Each of a sewer crawler's two middle wheels turns on a stub axle that runs from a greased gear case out into sewage and grit; 400 are needed a year. Measured outward from its inner end, it carries a 15 x 24 x 5 ball bearing at 0 to 5 mm, a gear of 15 mm bore with a 5 mm keyway at 5 to 14, a 17 x 30 x 7 ball bearing at 15 to 22, two lip seals for a 17 mm shaft at 23.5 to 33.5, and at 35 to 48 an aluminium wheel of 14 mm bore, whose keyway will be cut to suit. It passes up to 10 N m at 74 rpm and takes 200 N at the tyre, 35 mm out, when the crawler rides over debris, and the wheel must come off from outside with hand tools.

Grit under the seals decides the material: 420 stainless, turned, induction-hardened under the lips and ground. Bending is slight: 200 N × 16.5 mm beyond the outer bearing gives 3.3 N m, or 7 MPa in 17 mm.

A collar 1 mm thick and 20.5 across parts the gear from the outer bearing and locates both. The bearing's seat is ground to 17.01 mm and the seal land to 16.97, so the bearing passes over the land without marking it.

The wheel sits against a shoulder and is held by an M6 screw in the axle's end. The axle stops 0.3 mm short of the wheel's face, so that a washer clamps the wheel. A 5 mm key would leave 1 mm of metal over that thread; I use a 4 mm key, which leaves 1.5. It stands 1.5 mm out of the axle, and its flank presses the wheel with 1,430 N on 6 × 1.5 mm, or 159 MPa. That is 58% of the 276 MPa at which 6061-T6 yields, a margin of 1.7 at the full 10 N m.

The model, in OpenSCAD:

```openscad
// Middle axle.

$fn = 96;
eps = 0.01;

PITCH = 1;  // M6
B6802 = [15, 24, 5];
B6903 = [17, 30, 7];
AXLE_SEAL = [17, 28, 5];
KEYWAY = [[4, 2.5], [5, 3]];  // DIN 6885: key width, depth in the shaft
SLIP = 0.03;  // comes off a shaft that slides into its hub
TIGHT = 0.01;  // k5: goes onto a shaft under a bearing's inner ring
MID_BORE_L = 13;
HUB_Y = 73;
WHEEL_SEAT_D = 14;
WHEEL_SCREW = 6;
WHEEL_THREAD_L = 12;
HULL_Y = 53;
GEAR_FLOOR_Y = 43;
COLLAR_L = 1;
COLLAR_R = 10.25;
INNER_BEARING_Y = GEAR_FLOOR_Y - B6802[2];
AXLE_KEY = [5, 10];
MID_KEY = [4, 10];

AXLE_LAND_R = (AXLE_SEAL[0] - SLIP) / 2;  // hardened and plunge-ground; the bearing passes over it without touching

// Heights above the inner end of the axle
collar = HULL_Y - COLLAR_L - INNER_BEARING_Y;
bearing = HULL_Y - INNER_BEARING_Y;
land = bearing + B6903[2];
hub = HUB_Y - INNER_BEARING_Y;
end = hub + MID_BORE_L - 0.3;

function seat_r(bearing) = (bearing[0] + TIGHT) / 2;

// The tips end in a narrow flat, just inside the full length.
module stadium(half_length, radius) {
    hull() {
        square([2 * half_length, 2 * radius], center = true);
        for (x = [-half_length, half_length])
            translate([x, 0]) rotate(180 / $fn) circle(radius);
    }
}

// A blind thread, over a core hole that is two pitches deeper.
// Ends in the 140 degree point of a carbide drill.
module tapped(d, thread) {
    core = (d - PITCH) / 2;
    depth = thread + 2 * PITCH;
    rotate_extrude()
        polygon([
            [0, eps], [d / 2, eps], [d / 2, -thread], [core, -thread],
            [core, -depth], [0, -depth - core * tan(20)]
        ]);
}

// Closed, on the +x side of a shaft along z.
module shaft_keyway(shaft, key, z) {
    width = key[0];
    length = key[1];
    translate([shaft / 2 - lookup(width, KEYWAY), 0, z])
        rotate([0, 90, 0])
            linear_extrude(2 * width)
                stadium((length - width) / 2, width / 2);
}

module axle_section() {
    inner = seat_r(B6802);
    outer = seat_r(B6903);
    wheel = (WHEEL_SEAT_D - SLIP) / 2;
    polygon([
        [0, 0],
        [inner - 0.5, 0], [inner, 0.5],
        [inner, collar], [COLLAR_R, collar],
        [COLLAR_R, bearing], [outer, bearing],
        [outer, land], [AXLE_LAND_R, land + 0.5],
        [AXLE_LAND_R, hub - 0.6], [AXLE_LAND_R - 0.6, hub],
        [wheel, hub],
        [wheel, end - 0.5], [wheel - 0.5, end],
        [0, end]
    ]);
}

difference() {
    rotate_extrude() axle_section();
    shaft_keyway(B6802[0], AXLE_KEY, GEAR_FLOOR_Y + AXLE_KEY[1] / 2 - INNER_BEARING_Y);
    shaft_keyway(WHEEL_SEAT_D, MID_KEY, hub + 0.5 + MID_KEY[1] / 2);
    translate([0, 0, end]) tapped(WHEEL_SCREW, WHEEL_THREAD_L);
}
```
